- Holds a gauge's pointer on its spindle. The pointer's angle sets the zero, so the hub must go on at any angle, hold there, and lift off again for another try.
- Datum: the spindle's front end. The spindle tapers 1:20, from 2.02 mm across at the end to 2.15 mm, 2.6 mm further back.
- Pointer: 0.4 mm sheet with a 3.7 mm hole in an 8.4 mm boss. Its back face lies 0.9 mm behind the datum. It is joined to the hub for good.
- The dial's face is 2.3 mm behind the datum, and the window 3.1 mm in front.
- Torque: 0.06 N mm from the hairspring, plus jolts when the press pressure collapses.
- In full view at the centre of the dial, in glycerine.
- Yearly need: 20,000.

A matching taper does everything the zero setting asks. At 1:20 each side slopes only 1.4°, far below the angle at which brass slips, so the hub holds by friction at any angle and still lifts off. The bore must match in size too. At 2.0 mm at the front, 0.02 mm under the spindle's end, the hub would grip 0.4 mm short of its place. Driving it home would strain the brass by 1%, about three times what it takes before it yields. Even at a pressure of only 150 MPa on 12 mm² of bore, with friction of 0.15 and the slope's 0.025, that would take about 300 N, far too much for a 2 mm spindle in a gauge. So the bore is 2.02 mm at the front and 2.115 mm at the back. The hub then grips as it comes level, and a light tap sets it: a push of 10 N already holds about 9 N mm, against the hairspring's 0.06 N mm.

The hub is 1.9 mm long. It ends level with the spindle and stays 0.4 mm in front of the dial's face.

The pointer sits on a 3.6 mm neck, between a 5.4 mm shoulder 1 mm thick and a rim riveted over to the same diameter. Each overlaps the sheet by about 0.85 mm all round, so the thin pointer is clamped flat.

I turn the hub from brass C260 bar, which keeps taper and shoulder true to one axis. This brass is also ductile enough to rivet. Nickel plating finishes the part that the operator sees.

CAD program (OpenSCAD, mm):

```openscad
// Pointer hub. As riveted over the pointer, on a taper mandrel that keeps the bore.
// z = 0 is the hub's back, and +z faces the window; the datum, the spindle's front end, lies at z = HUB_H.
// Only POINTER_Z and SPINDLE_END count from the back of the gauge's case.

$fn = 96;

STAKE_H = 0.5;
HUB_D = 5.4;
HUB_BORE = 2.02;  // as the spindle's end, so that the hub grips as it comes level
TAPER = 1 / 20;
POINTER_T = 0.4;
POINTER_Z = 31.8;
HUB_L = 1;
HUB_NECK = 3.6;

SPINDLE_END = POINTER_Z + POINTER_T + STAKE_H;
HUB_H = SPINDLE_END - POINTER_Z + HUB_L;
edge = 0.25;

rotate_extrude()
    polygon([
        // tapered bore, wide end down
        [HUB_BORE / 2, HUB_H],
        [(HUB_BORE + TAPER * HUB_H) / 2, 0],
        // flange under the pointer
        [HUB_D / 2 - edge, 0],
        [HUB_D / 2, edge],
        [HUB_D / 2, HUB_L],
        // neck through the pointer
        [HUB_NECK / 2, HUB_L],
        [HUB_NECK / 2, HUB_L + POINTER_T],
        // riveted head
        [HUB_D / 2, HUB_L + POINTER_T],
        [HUB_D / 2, HUB_H - edge],
        [HUB_D / 2 - edge, HUB_H]
    ]);
```
